A sensor under a robot's steering shaft has to read the crank's angle, even after the crank has slipped on its friction hub. Your part carries the sensor's magnet. Datum: the shaft's axis, and z = 0 at the crank's underside.

- The crank has two M4 threads, 36 and 46 mm from the axis on one line. Its 35.2 mm bore sits on the hub's 35 mm seat, so in a slip it can shift 0.1 mm off the axis to any side.
- The friction hub's flange, 45 mm across, hangs down to z = -11. Its 16 mm bore is open below, and the shaft ends inside it at z = -8.
- The magnet is 6 mm across and 2 mm thick. Its lower face belongs at z = -15.5, on the axis, 1.5 mm above the sensor. The sensor tolerates 0.25 mm off axis.

The part turns with the crank through 35° each way, and against the hub only in a slip. It carries no load beyond its own weight and shaking, in damp air. Quantity: 40 a year.

The magnet must follow the crank but stay on the shaft's axis. So the arm is screwed to the crank and centred by the hub's bore.

It is milled from 6061 aluminium, which doesn't disturb the magnet's field. A full-height foot, 15.5 mm tall, takes two screws through 4.5 mm holes. Their clearance lets the spigot decide the position. From 27 mm inward only a 4 mm web remains. It passes 0.5 mm under the hub, and the foot stands 4.5 mm clear of the flange.

The spigot is 15.7 mm across in the 16 mm bore, which leaves it 0.15 mm all round. Its top stops 0.5 mm below the shaft. The magnet's pocket, 6.04 mm across and 2 mm deep, is set out from the spigot, which keeps the magnet well within the sensor's 0.25 mm. Retaining compound holds the magnet in it.

The spigot needs this room because the crank shifts in a slip and takes the arm with it. A closer spigot of 15.96 mm would have only 0.02 mm all round, and the crank would press it against the bore. In a 35.2 mm bore the crank can shift by up to 0.2 mm from one side of its play to the other, which is too much for the 15.7 mm spigot as well. So the crank's designer is asked for a bore of 35.05 mm, which cuts that shift to 0.05 mm, and the arm isn't made until that bore is agreed.

Four strips of 0.1 mm foil, evenly spaced and clear of the hub's keyway, centre the spigot while the screws are tightened, and are then pulled out through the gap under the hub. The strips let the spigot sit up to 0.07 mm off the axis, and with the 35.05 mm bore the crank's shift adds 0.05 mm. That makes 0.12 mm, and the spigot has 0.15 mm all round, so it stays free. With 0.02 mm of play in its pocket, the magnet stays within 0.14 mm of the axis.

The part in OpenSCAD (millimetres):

```openscad
// Magnet arm. Reaches from the crank's underside to below the slip hub, whose bore centres its spigot and the magnet's pocket.

$fn = 96;
eps = 0.01;

LUG = 6;
CLEAR_4 = 4.5;  // ISO 273 clearance holes
TYRE_D = 230;
AXLE_Z = TYRE_D / 2;
BEAM_H = 50;
BEAM_TOP = AXLE_Z + BEAM_H / 2;
ARM_Z = 128;
BALL_W = 12;
ROD_SPACER = 4;
DRAG_Z = ARM_Z + LUG / 2 + ROD_SPACER + BALL_W / 2;
CRANK_SPACER = [14, 17];
CRANK_Z = DRAG_Z + BALL_W / 2 + CRANK_SPACER[1];
SLIP_D = 45;
SLIP_FLANGE = 11;
MAGNET_ARM_W = 12;  // the encoder reads the crank, so a slip loses no angle
MAGNET_ARM_EYE_R = 10;
MAGNET_ARM_STEP = 27;
MAGNET_ARM_SCREWS = [36, 46];
MAGNET = [6, 2];  // the arm's spigot runs in the slip hub's bore, under the shaft's end
MAGNET_FIT = 0.04;
MAGNET_SPIGOT_L = 3;
MAGNET_ARM_PLAY = 0.5;
SENSOR_H = 7;
AIR_GAP = 1.5;
MAGNET_Z = BEAM_TOP + SENSOR_H + AIR_GAP;
STEER_SHAFT_D = 16;
MAGNET_SPIGOT_PLAY = 0.3;  // across, as the crank shifts in a slip; strips of 0.1 foil centre the spigot while the screws are tightened
SPIGOT_CHAMFER = 0.4;

low = MAGNET_Z - CRANK_Z;
web = -SLIP_FLANGE - MAGNET_ARM_PLAY;

// Two eyes and the bar between them.
module link_outline(a, radius_a, b, radius_b) {
    hull() {
        translate(a) circle(radius_a);
        translate(b) circle(radius_b);
    }
}

// The spigot stands on the web, with a chamfer at its end.
module spigot() {
    r = (STEER_SHAFT_D - MAGNET_SPIGOT_PLAY) / 2;
    end = web + MAGNET_SPIGOT_L;
    rotate_extrude()
        polygon([
            [0, web - eps],
            [r, web - eps],
            [r, end - SPIGOT_CHAMFER],
            [r - SPIGOT_CHAMFER, end],
            [0, end]
        ]);
}

difference() {
    union() {
        difference() {
            translate([0, 0, low])
                linear_extrude(-low)
                    link_outline([0, 0], MAGNET_ARM_EYE_R, [-MAGNET_ARM_SCREWS[1], 0], MAGNET_ARM_W / 2);
            translate([-MAGNET_ARM_STEP, -SLIP_D, web])
                cube([MAGNET_ARM_STEP + SLIP_D, 2 * SLIP_D, -web + eps]);
        }
        spigot();
    }

    // magnet's pocket
    translate([0, 0, low - eps])
        cylinder(d = MAGNET[0] + MAGNET_FIT, h = MAGNET[1] + eps);

    // screws
    for (r = MAGNET_ARM_SCREWS)
        translate([-r, 0, low - eps])
            cylinder(d = CLEAR_4, h = -low + 2 * eps);
}
```
